The hub's upper plate braces eight folding arms against each other. Datum: its centre; arms at 22.5° and every 45°.

At peak thrust each arm bracket, below, pushes inward with 8 kN. Its M6 threads are 201 mm out, ±20 across, and 295 out, ±36 across. Each arm swings up from level about a hinge 250 out, below the plate. Upright, its 54.8 mm round root must stop against the plate's inner side. A small prop for the upright arm pivots on an M4 screw 282 out, 39 to one side. Eight 2 mm walls end in tabs, 20 wide, ±50 from each wall's middle, 303 out.

An electronics deck sits 9 mm above the plate's top on M4 points at (±110, ±110). Most of its cables come down within 125 mm of the centre, and mechanics must reach the plugs there; two thin leads pass 200 to 280 mm out at the nose, at 270°. Weight matters. 100 a year.

Eight inward pushes make this plate a ring in compression. I laser it from 3 mm 6061-T6 and anodise it. The ring is the band between the central opening, 270 mm across, and the outer windows: 60 x 3 mm, less a 7.1 mm standoff hole at four places. It carries 8 / (2 sin 22.5°) = 10.5 kN, or 66 MPa at these holes, to which bending between the arms adds.

The opening lets the cables down and a hand in to the plugs. Eight windows of 90 x 50 mm between the arms save another 0.26 kg, and the one at the nose passes the two thin leads.

Each arm has a notch 56 mm wide, which gives its root 0.6 mm a side. The notch's round end lies 222.6 mm out, exactly where the upright root arrives, so it serves as the stop and no separate buffer is needed.

The outline is an octagon, 622 mm across flats. Slots of 3 x 22 mm take the walls' tabs, 7.1 mm holes the clinched standoffs for the deck, and close 4.1 mm holes the props' pivots.

The part in build123d (millimetres):

```python
"""Upper plate."""

from math import hypot, radians, tan
from build123d import *

ARMS, FIRST_ARM, ARM_Z = 8, 22.5, 950
ARM_ANGLES = [FIRST_ARM + 360 / ARMS * k for k in range(ARMS)]
HINGE_R = 250
CLEAR = {3: 3.4, 4: 4.5, 5: 5.5, 6: 6.6, 8: 9}  # clearance holes, ISO 273
STANDOFF_D = {3: 4.2, 4: 7.1}  # holes for self-clinching standoffs
PLATE_T, HUB_LOW, HUB_HIGH = 3, 900, 988
UPPER_FLAT = 311
UPPER_OPENING = 270
WALL_T, WALL_FLAT, WALL_LEAN, WALL_TAB, WALL_TABS_X = 2, 310, 4, 20, (-50, 50)
BOSSES = [(-49, 20), (-49, -20), (45, 36), (45, -36)]
STAY_AT = (32, 39)
SOCKET_D = 56
SOCKET_WAIST = 54.8
AVIONICS_LEGS = [(x, y) for x in (-110, 110) for y in (-110, 110)]


def bore(d, start, way, depth):
    return Solid.make_cylinder(d / 2, depth, Plane(start, z_dir=way))


def cut(*shapes):
    add(list(shapes), mode=Mode.SUBTRACT)


def holes(d, spots, low, high):
    cut(*(bore(d, (x, y, low), (0, 0, 1), high - low) for x, y in spots))


def slope(angle):
    return tan(radians(angle))


def spot(place, *point):
    """Where a point of a placed piece lies."""
    return tuple((place * Pos(*point)).position)


ROOTS = [Rot(0, 0, a) * Pos(HINGE_R, 0, ARM_Z) for a in ARM_ANGLES]
BRACKET_HOLES = [spot(root, x, y, 0)[:2] for root in ROOTS for x, y in BOSSES]


def wall_slots(z):
    """The slots that take the walls' tabs, in a plate whose middle is at z."""
    with BuildSketch() as sketch:
        with PolarLocations(WALL_FLAT - WALL_T / 2 - (z - HUB_LOW) * slope(WALL_LEAN), ARMS):
            with Locations(*((0, x) for x in WALL_TABS_X)):
                RectangleRounded(PLATE_T, WALL_TAB + 2, 0.8)
    return sketch.sketch


with BuildPart() as part:
    with BuildSketch() as plan:
        RegularPolygon(UPPER_FLAT, ARMS, major_radius=False, rotation=FIRST_ARM)
        with PolarLocations(HINGE_R, ARMS, FIRST_ARM):
            SlotCenterPoint((100, 0), ((SOCKET_D - SOCKET_WAIST) / 2, 0), SOCKET_D, mode=Mode.SUBTRACT)  # the notch's end stops the folded arm
        fillet([v for v in plan.vertices() if hypot(v.X, v.Y) > UPPER_FLAT], 4)
        Circle(UPPER_OPENING / 2, mode=Mode.SUBTRACT)
        with PolarLocations(240, ARMS):
            SlotOverall(90, 50, mode=Mode.SUBTRACT)
        add(wall_slots(HUB_HIGH + PLATE_T / 2), mode=Mode.SUBTRACT)
    extrude(amount=PLATE_T)
    holes(CLEAR[6], BRACKET_HOLES, 0, PLATE_T)
    holes(4.1, [spot(root, *STAY_AT, 0)[:2] for root in ROOTS], 0, PLATE_T)
    holes(STANDOFF_D[4], AVIONICS_LEGS, 0, PLATE_T)

result = part.part
```
